Five slanted copper rings shade the coldest surfaces of a cryopump from room heat. They need a carrier that holds them concentric and drains their heat to a shield at 80 K.

Requirements, with radii from the pump's axis:
- Each ring has a flat foot about 2 mm wide; the feet's outer radii are 31, 50, 69, 88 and 107 mm, all in one plane. Every ring is held at four places.
- Four M4 screws at 158 mm, 90 degrees apart, hold the carrier to the shield.
- The shield's inside radius is 171 mm; stay 3 mm clear of it.
- Gas enters between 107 and 171 mm. Cover no more than a tenth of that ring.
- The rings take up 16.5 W in all. The centre may run 25 K warmer than the screws.
- High vacuum and frost; 300 a year.

Four spokes follow from four screws. Each drains about 4.1 W. In OFHC copper at 500 W/m·K, a 14 × 3 mm spoke loses 10 K over the 51 mm between the outer ring and the screw, and about 7 K further in, where the heat is still gathering. That makes 17 K. At half the thickness it would be 34 K, too warm.

Wider spokes would run cooler but block gas. At 14 mm they cover about 6% of the open ring.

The cross is laser cut from one sheet. Two bars joined in the middle would waste less copper, but they would need a halved joint or lie in two planes, and the rings' feet need one flat face to be soldered to.

Spokes end at 166 mm, nearly 5 mm short of the shield, with 4.5 mm holes for the screws.

The model, in CadQuery:

```python
"""Louver cross."""

import cadquery as cq

SPOKE_T, SPOKE_W, SPOKE_R, SPOKE_HOLE_R = 3, 14, 166, 158

cross = (
    cq.Workplane("XY")
    .rect(2 * SPOKE_R, SPOKE_W)
    .extrude(SPOKE_T)
    .union(cq.Workplane("XY").rect(SPOKE_W, 2 * SPOKE_R).extrude(SPOKE_T))
)

result = (
    cross.faces(">Z")
    .workplane(origin=(0, 0, SPOKE_T))
    .polarArray(SPOKE_HOLE_R, 0, 360, 4)
    .hole(4.5)
)
```
